- Splash wall inside the belly tub of a seeding drone. It shields circuit boards from mud that comes in by a large window in the tub.
- Datum: underside of the deck; y = 0 on the boom's axis. One wall on each side of the aircraft, 40 a year.
- Room across: the boards' side ends 78 mm from the aircraft's centre, but the clamps on the boom reach to 80; the window begins at 83.
- Tub inside: floor 68 below the deck, where it is 130 to each side of the boom; 164 at 22 below the deck.
- A 35 mm boom crosses the wall, its axis 22 below the deck. An 11 mm bundle of leads crosses at y = 27, 36.5 below.
- The deck has M3 threads at y = ±150, 8 mm to the left of each wall's middle.
- Fitted from below after the boom is in place and before the leads. No load but splash and vibration.

Three millimetres between the boom's clamps and the window leave room for a thin wall only, so this is a 1.4 mm sheet of PA12. Printing gives the sheet and its two screw tabs in one piece, with no tool for 40 a year.

The outline follows the tub's slanted sides and stops 1 mm above its floor, so the tub can be put on and taken off without touching it. It is a baffle against splashes and doesn't seal.

The wall has to go up past a boom that is already there. A 36 mm slot, open at the top, clears the tube by 0.5 mm all round and ends in a half circle beneath it. A 26 x 14 mm window joins the slot for the bundle of leads.

The tabs are 3 mm thick, with 4 mm holes that allow for some scatter in the print. Both tabs point the same way, as the deck's threads do, so one piece serves left and right.

CAD program (CadQuery, mm):

```python
"""Bulkhead."""

import cadquery as cq

TUBE_D = 35
LANE = (27, -14.5)
M3_CLEAR = 3.4
CLAMP_SEAT = 22
RIM_H = 20
TUB_TOP = (380, 334, 40)
TUB_FLOOR = (362, 262, 20)
TUB_H = 50
TUB_T = 2
BULKHEAD_T = 1.4
BULKHEAD_TABS = [(-8, s * 150) for s in (-1, 1)]


def both_sides(half):
    return [*half, *[(-x, *rest) for x, *rest in reversed(half)]]


# A splash wall between the tub's window and the boards; z = 0 is the deck's underside
side = both_sides([(TUB_FLOOR[1] / 2 - 6, TUB_T + 1 - RIM_H - TUB_H), (TUB_TOP[1] / 2 - 5, -RIM_H - TUB_T), (TUB_TOP[1] / 2 - 5, 0)])
part = cq.Workplane("YZ").workplane(offset=-BULKHEAD_T / 2).polyline(side).close().extrude(BULKHEAD_T)

tube_slot = (
    cq.Workplane("YZ")
    .workplane(offset=-BULKHEAD_T)
    .slot2D(2 * CLAMP_SEAT + TUBE_D + 1, TUBE_D + 1, 90)
    .extrude(2 * BULKHEAD_T)
)
lane_window = (
    cq.Workplane("YZ", origin=(0, LANE[0] - 6, LANE[1] - CLAMP_SEAT))
    .box(26, 14, 2 * BULKHEAD_T)
    .edges("|X")
    .fillet(3)
)
part = part.cut(tube_slot).cut(lane_window)

for x, y in BULKHEAD_TABS:
    tab = cq.Workplane("XY", origin=(x - 6, y, -3)).box(6 - x, 14, 3, centered=(False, True, False))
    screw = cq.Workplane("XY", origin=(x, y, -3)).circle((M3_CLEAR + 0.6) / 2).extrude(3)
    part = part.union(tab).cut(screw)

result = part
```
